Closes the box over a robot's drive electronics and keeps dirt and fingers out. Dry outdoor use, 20 a year.

Datum: middle of the box's top edge, x forward, y left, z up.
- Box: 108 (x) x 180 (y) x 47 mm, printed.
- M3 inserts in its top at (16, ±85), and in its side faces at x 39, z −8 and −31.
- The front wall is cut down by 30 mm over 132 mm for leads, and by 40 mm over the middle 20 mm. This leaves the front corners soft, and the part should brace them. The leads need some cover from above. Two more cable ways, in the rear wall, are 20 mm deep and 22 and 14 mm wide.
- Air slots in both sides between x −32 and 4 stay open.
- A frame above has its underside at z 28 and an opening 200 wide (y) and 190 long, from x −49 to 141, with 32 mm brackets across its corners, through which the part goes in and out.

The front of the box is the weak place, so the lid does more than cover it. It is a 3 mm plate with a tab down each side near the front, 28 mm wide and 46 mm long. Two M3 screws through each tab tie the soft corners to the lid, and two more hold the plate from above. The tabs span x 25 to 53, well clear of the air slots, and end 1 mm above the box's underside.

The plate runs 8 mm past the front wall as an eave over the leads. At the sides it overhangs 3.3 mm: 3 mm of tab plus 0.3 mm of play, so two printed parts slide together without fitting. That makes it 186.6 mm wide and 116 long, so it passes the opening between the corner brackets. Its rear edge lies 5 mm under the frame's rear bar, so it can't be lifted straight out: with its screws removed it slides 42 mm forward first, which leaves 5 mm to the brackets at each end.

Plate and tabs are sintered as one piece in PA12, so no joint is needed at the corner that does the bracing.

The lid alone doesn't keep dirt and fingers out: the front cut stays open under the eave, 132 mm wide and 30 to 40 mm high, and so do the two cable ways at the rear. The box's designer is therefore asked to add a strip of cellular rubber, 140 x 42 x 8 mm, glued to the outside of the front wall, level with its top, and slit from above at each lead. The eave covers it, and the lid still slides forward over it. The rear ways need pieces 32 and 24 mm wide, 25 mm high and 8 mm thick, glued to the outside of the box, level with its top, and slit from above. Until all three pieces are on, the box is open to dirt and fingers and shouldn't go into use.

The part in build123d (millimetres):

```python
"""Controller lid."""

from build123d import *

CLEAR = {3: 3.4, 4: 4.5, 5: 5.5, 8: 9}  # clearance holes by thread
CORNER_R = 3
PRINT_PLAY = 0.3
BOX = (108, 180, 47)
BOX_R = 4
LID_T, LID_RIM, LID_NOSE = 3, 3.3, 8  # thickness, overhang at the sides and at the front
TAB_X, TAB_W, TAB_H, TAB_SCREW_ZS = 39, 28, 46, (16, 39)  # the lid's side tabs
LID_SCREW = (16, 85)  # clear of the frame, for a straight driver
LID_SCREWS = [(LID_SCREW[0], side * LID_SCREW[1]) for side in (-1, 1)]

length, width, height = BOX
with BuildPart() as lid:
    with BuildSketch():
        with Locations((LID_NOSE / 2, 0)):
            RectangleRounded(length + LID_NOSE, width + 2 * LID_RIM, BOX_R)
    extrude(amount=LID_T)
    for side in (-1, 1):
        with BuildSketch(Plane.XZ.offset(side * (width / 2 + LID_RIM))) as tab:
            with Locations((TAB_X, 0)):
                Rectangle(TAB_W, TAB_H, align=(Align.CENTER, Align.MAX))
            fillet(tab.vertices().group_by(Axis.Y)[0], 2 * CORNER_R)
            with Locations(*[(TAB_X, z - height) for z in TAB_SCREW_ZS]):
                Circle(CLEAR[3] / 2, mode=Mode.SUBTRACT)
        extrude(amount=-side * (LID_RIM - PRINT_PLAY))
    with Locations(*LID_SCREWS):
        Hole(CLEAR[3] / 2)

result = lid.part
```
